In a roller motor's steel sleeve of 58 mm bore, three rows of sixteen arc magnets are glued end to end, and this piece goes before, between and after the rows to space them while the glue sets. The magnets are 61 mm long and 17° wide, lie between radii of 26.5 and 28.85 mm, and each row must be turned 2.5° from the one before; a stator 52 mm across stands inside, and the last row must end 8 mm from the bearing cap that the stack rests on. It stays in the warm motor for life, with four to a motor and 40,000 a year.

The angle between rows should come from the part and not from the fitter, so I mould it in. A ring 2 mm thick carries sixteen teeth on each face, and one set is turned 2.5° against the other.

The ring is 57.8 mm outside, which slides in the sleeve, and 53.8 mm inside, 0.9 mm clear of the stator all round. Between magnets there are 2.7 mm, so the teeth are 2.4 mm wide. They are 1.8 mm deep radially, which keeps them within the magnets' thickness, and 6 mm long. Ring and teeth together make 8 mm, so the last one stands on the cap with its free teeth and sets the distance. All four can therefore be the same.

Glass-filled PBT holds its shape when warm. The teeth taper by 0.75° away from the ring, so a simple two-part mould opens along the axis without slides.

The model, in CadQuery:

```python
"""Magnet spacer. A ring at each end of a row. Its teeth part the magnets, and turn the next row by the skew."""

import math
import cadquery as cq

CARRIER_PLAY = 0.2
SLEEVE_BORE = 58
SLOTS = 12
POLES = 16
MAGNET_ROWS = 3
SKEW = 360 / math.lcm(SLOTS, POLES) / MAGNET_ROWS  # from row to row, so that their cogging cancels
SPACER_T, SPACER_TOOTH, SPACER_TOOTH_L = 2, (1.8, 2.4), 6
DRAFT = 0.75

outside = SLEEVE_BORE - CARRIER_PLAY
spacer = (
    cq.Workplane("XY", origin=(0, 0, -SPACER_T))
    .circle(outside / 2)
    .circle(outside / 2 - SPACER_T)
    .extrude(SPACER_T)
)
for z, turn, way in ((0, 0, 1), (-SPACER_T, -SKEW, -1)):
    teeth = (
        cq.Workplane("XY", origin=(0, 0, z))
        .polarArray((outside - SPACER_T) / 2, 180 / POLES + turn, 360, POLES)
        .rect(*SPACER_TOOTH)
        .extrude(way * SPACER_TOOTH_L, taper=DRAFT)
    )
    spacer = spacer.union(teeth)

result = spacer
```
